Two screwdriver holes in the shoulder of our rail-mounted surge protector aren't used, and each needs a cap. It keeps stray wire strands and tools out of the alarm switch's compartment.

Take the shoulder's outer face as datum. The hole is 6.8 mm across there and narrows to 6.7 mm at 5.7 mm depth, where its collar ends in a square rim. Below the rim, 20 mm is free. Round the hole, the shoulder is flat to 5.2 mm from the axis. The back of the box's cover lies 3 mm above the shoulder, and the cap mustn't touch it.

The cap is pushed in by hand, once, and carries no load afterwards. Air in the box runs from -40 to 80 °C, and the cap must not go on burning after a flame is taken away. We need 120,000 a year.

The cap has to go in by hand and stay in a plain hole, so it is a round head on two snap legs. I mould it in PA6 V0, which bends well and puts itself out.

The head is 10 mm across and covers the hole's edge by 1.6 mm all round, yet stays on the flat. It is 1.5 mm high at its crown, which leaves 1.5 mm to the cover.

Each leg is 1 mm thick and 2 mm wide. Its barb reaches 3.75 mm from the axis and catches the collar's rim. To pass the hole, the leg must bend by about 0.55 mm over 6 mm, a strain of 1.5 x 1 x 0.55 / 6² = 2.3%, which PA6 takes once. The barbs sit 0.25 mm below the rim, so that they still snap out if the collar comes a little long. Sloped tips start them in the hole.

The mould parts through the middle of both legs, so the barbs need no slide.

CAD program (OpenSCAD, mm):

```openscad
// Blanking cap.

$fn = 96;

PLAY = 0.1;
SNAP_ROOM = 0.25;
RAIL_H = 7.5;
SHOULDER_Z = RAIL_H + 44;
ACCESS_D = 6.8;
BLANK_D = 10;
BLANK_H = 1.2;
BAR_T = 2;
BAR_Z = 24;
SCREW_L = 16;
HEAD_H = 3.7;
HEAD_Z = BAR_Z + BAR_T + SCREW_L;
COLLAR_H = SHOULDER_Z - HEAD_Z - HEAD_H - PLAY;

leg = ACCESS_D / 2 - 0.25;
under = -COLLAR_H - SNAP_ROOM;

// Points of the short counter-clockwise arc of radius r from a to b
function arc(a, b, r, n = 24) =
    let (
        d = b - a,
        l = norm(d),
        c = (a + b) / 2 + sqrt(r * r - l * l / 4) * [-d[1], d[0]] / l,
        start = atan2(a[1] - c[1], a[0] - c[0]),
        sweep = 2 * asin(l / (2 * r))
    )
    [
        a,
        for (i = [1 : n - 1])
            c + r * [cos(start + sweep * i / n), sin(start + sweep * i / n)],
        b
    ];

module cap() {
    rim = [BLANK_D / 2, 0.3];
    edge = [BLANK_D / 2 - 1, BLANK_H];
    crown = [0, BLANK_H + 0.3];
    dome = arc(edge, crown, 21);

    rotate_extrude()
        polygon(concat(
            [[0, 0.1], [BLANK_D / 2, 0]],
            arc(rim, edge, 1.1),
            [for (i = [1 : len(dome) - 1]) dome[i]]
        ));
}

module snap_leg() {
    rotate([90, 0, 0])
        linear_extrude(height = 2, center = true)
            polygon([
                [leg, 0.3],
                [leg, under],
                [leg + 0.6, under],
                [leg + 0.6, under - 0.4],
                [leg - 0.2, under - 2],
                [leg - 1, under - 2],
                [leg - 1, 0.3]
            ]);
}

union() {
    cap();
    // Two snap legs
    snap_leg();
    mirror([1, 0, 0]) snap_leg();
}
```
